A long-reach clamp needs a light, stiff beam between each jaw's root and its tip. The datum is the middle of the rivet line; y points away from the throat.

- At both ends it takes a steel tang 7 mm thick, from y = -9 to 9.5, reaching inward to 89 mm from the middle.
- Rivets of 6 mm pass through beam and tang at 97.5 and 113.5 mm each side of the middle.
- The root thickens beyond 121.8 mm, and the beam must stop before that.
- The clamp force of 500 N acts in +y on the tip, 131.5 mm ahead of the middle. The rear rivet pair passes it on as a couple, up to 7.7 kN on one rivet.
- Flanged work passes on the throat side, so nothing may stand below y = -10.
- Low mass matters: the tool is held in one hand.
- Each clamp has two, so 40,000 a year.

The bending moment is greatest at the inner rear rivet: 500 N x 229 mm = 114 Nm. A channel puts its steel where it resists that and takes the tangs between its walls. I fold it from 1.8 mm C45 in a progressive die, 22 mm high and 10.8 mm wide, with the open side toward the throat.

Less the rivet hole, the section modulus is about 275 mm3, so the open edges see about 415 MPa. Annealed strip would yield, so the strip's strength must be specified and a loaded sample checked. The rivet bears on the two walls with 7.7 kN / (2 x 1.8 x 6) = 356 MPa.

The inside is 7.2 mm wide, 0.2 mm over the tang, with a 2.7 mm fold radius. The holes are 6.1 mm and lie clear of the folds. The ends are alike, so the arm fits either way round, and one die serves both arms. The floor stops 7.5 mm short of the walls' ends.

The part in FreeCAD (millimetres):

```python
"""Arm."""

import FreeCAD as App
import Part
from FreeCAD import Vector

RIVET_D = 6
TIGHT_HOLE = RIVET_D + 0.1
ARM_T, ARM_R, ARM_GAP = 1.8, 2.7, 7.2
ARM_W = ARM_GAP + 2 * ARM_T
ARM_L, ARM_BACK, ARM_EDGE, ARM_NOTCH = 243, 13, -9, 7.5
ARM_END = [(ARM_L / 2, ARM_EDGE, 1.5), (ARM_L / 2, 6.5, 2.5), (ARM_L / 2 - ARM_NOTCH, 7.2, 1.5)]  # from the open edge to the fold
RIVET_SPAN = 227
RIVET_PITCH = 16
ARM_HOLES = [(side * x, 0) for side in (-1, 1) for x in (RIVET_SPAN / 2, RIVET_SPAN / 2 - RIVET_PITCH)]


def section(back, belly, width, back_r):
    """A bar along x with a rounded back."""
    bar = Part.makeBox(ARM_L, back - belly, width, Vector(-ARM_L / 2, belly, -width / 2))
    edges = [e for e in bar.Edges if e.CenterOfMass.y > back - 0.01 and e.Length > width + 0.01]
    return bar.makeFillet(back_r, edges)


# side outline, with rounded corners at both ends
end = [*[(x, y) for x, y, r in ARM_END], (ARM_L / 2 - ARM_NOTCH, ARM_BACK + 1)]
points = [Vector(x, y, -ARM_W) for x, y in [*end, *[(-x, y) for x, y in end[::-1]]]]
outline = Part.Face(Part.makePolygon(points + points[:1])).extrude(Vector(0, 0, 2 * ARM_W))
for x, y, r in ARM_END:
    corners = [
        e for e in outline.Edges
        if all(abs(abs(v.X) - x) < 0.01 and abs(v.Y - y) < 0.01 for v in e.Vertexes)
    ]
    outline = outline.makeFillet(r, corners)

holes = [Part.makeCylinder(TIGHT_HOLE / 2, 2 * ARM_W, Vector(x, y, -ARM_W)) for x, y in ARM_HOLES]

arm = (
    section(ARM_BACK, ARM_EDGE, ARM_W, ARM_R + ARM_T)
    .cut(section(ARM_BACK - ARM_T, ARM_EDGE, ARM_GAP, ARM_R))
    .common(outline)
    .cut(holes)
    .removeSplitter()
)

result = arm
Part.show(result)
```
